A small van has an anti-roll bar on each axle. The bar turns in rubber bushes, each held by a bought clamp block. This part is the seat between a clamp and the steel structure.

- Clamp foot: 112 by 34 mm, with two 11 mm holes 88 mm apart, centred on the seat
- The bush's flat base, 56 by 40 mm, must be fully supported
- M10 screws enter from the clamp's side and reach 12 mm beyond the foot
- Four seats go on the flat face of a box section, 40 mm wide and 120 mm long, which isn't drilled; four go under a round axle tube of 60 mm diameter, with the line of the holes turned 10° from the tube's axis
- Load: 5.3 kN along the line of the screws on the box section, or 2.3 kN pulling away from the axle tube
- Road spray and salt
- 12,000 a year

The screws must find their thread in this part alone, because the box section behind it has no holes. They reach in 12 mm, so I use 15 mm plate and tap M10 right through; the screw ends stay 3 mm short of the structure. Mild steel S235 welds to both seats.

The outline is 120 by 40 mm. It covers the box section's face, supports the full base of the bush, and leaves 4 mm beyond each end of the clamp foot. One shape then serves all eight places.

Under the round tube the pad lies nearly lengthwise. Each screw pulls with 1.15 kN only 44 × sin 10° = 8 mm beside the line where pad and tube touch, so the plate hardly bends. The plate is laser cut with 3 mm corners, tapped, welded on and powder coated with the frame or axle.

The model, in CadQuery:

```python
"""Stabiliser pad."""

import cadquery as cq

BAY_TUBE = (40, 40, 3)
BRACKET_T = 15
LOWER_PIVOT = (0, -75)
UPPER_PIVOT = (0, 85)
D_BUSH = (25, 40)
CLAMP_HOLES = 88

STABILISER_POST = UPPER_PIVOT[1] - LOWER_PIVOT[1] - BAY_TUBE[1]
CLAMP_SCREWS = [(-CLAMP_HOLES / 2, 0), (CLAMP_HOLES / 2, 0)]

result = (
    cq.Workplane("XY")
    .box(STABILISER_POST, D_BUSH[1], BRACKET_T, centered=(True, True, False))
    .edges("|Z")
    .fillet(3)
    .faces(">Z")
    .workplane(origin=(0, 0, BRACKET_T))
    .pushPoints(CLAMP_SCREWS)
    .hole(10)
)
```
